Needed: 240 support legs a year for an empty rail cart of 1.9 t.

Each leg slides upright in a fixed square guide, 41 mm inside with 4.5 mm corner radii, that reaches from z = 225 above the floor plane to the deck at z = 398. One M10 bolt crosses the guide at z = 250 and carries the leg; allow 0.5 for the leg hanging on it. A foot plate 8 thick is welded underneath. Its sole must stand at three heights:

- z = 25 for parking
- z = 85 for travel
- z = -15 for shipping

The leg's top may not touch the deck in any of them.

Worst case is shipping on an uneven floor: 9.3 kN down on one leg, with 1 kN sideways at the sole. Settings are changed by hand with a spanner.

Three heights on a fixed bolt mean three cross holes in a plain tube. I saw 40 x 40 x 4 S235 square tube to 303 mm. It has 0.5 play a side in the guide.

With the sole at 25, the holes lie at z = 189.5, 249.5 and 289.5. The 0.5 below the bolt's height is the hang in an 11 mm hole. Using the lowest hole lifts the leg by 60, and the top one lets it down by 40. The tube ends at z = 336, so in travel it stops 2 short of the deck.

The weakest place is the middle hole in the shipping setting, just below the guide and 224.5 above the sole. There 1 kN sideways bends the drilled section with about 50 MPa, and 9.3 kN adds 20. At the bolt, the walls are pressed with 9,300 / (2 x 4 x 10) = 116 MPa. Both are well inside the steel's yield of 235.

The model, in build123d:

```python
"""Leg."""

from build123d import *

DECK_T = 12
DECK_Z = 410  # top of the steel deck, above the floor plane
UNDER = DECK_Z - DECK_T
LEG_A = 40
LEG_T = 4
LEG_R = 6
LEG_BOLT_Z = 250
LEG_RISE, LEG_DROP, LEG_SPARE = 60, 40, 2  # to the other two settings, and on to the deck
LEG_HANG = 0.5  # the leg hangs on its bolt, by the play of its hole
LEG_TOP, LEG_HOLES = UNDER - LEG_RISE - LEG_SPARE, [LEG_BOLT_Z - LEG_HANG + step for step in (-LEG_RISE, 0, LEG_DROP)]
FOOT_T = 8
FOOT_Z = 25
CLEAR = {4: 4.5, 6: 6.6, 8: 9, 10: 11, 12: 13.5, 16: 17.5}  # clearance holes of ISO 273


def holes(d, places):
    """Round holes, for a sketch to subtract."""
    with BuildSketch(mode=Mode.PRIVATE) as rounds:
        with Locations(*places):
            Circle(d / 2)
    return rounds.sketch


a = LEG_A
t = LEG_T
r = LEG_R
low = FOOT_Z + FOOT_T
high = LEG_TOP
bolts = LEG_HOLES

with BuildPart() as tube:
    with BuildSketch(Plane.XY.offset(low)):
        RectangleRounded(a, a, r)
        RectangleRounded(a - 2 * t, a - 2 * t, r - t, mode=Mode.SUBTRACT)
    extrude(amount=high - low)
    with BuildSketch(Plane.YZ):
        add(holes(CLEAR[10], [(0, z) for z in bolts]))
    extrude(amount=a, both=True, mode=Mode.SUBTRACT)

result = tube.part
```
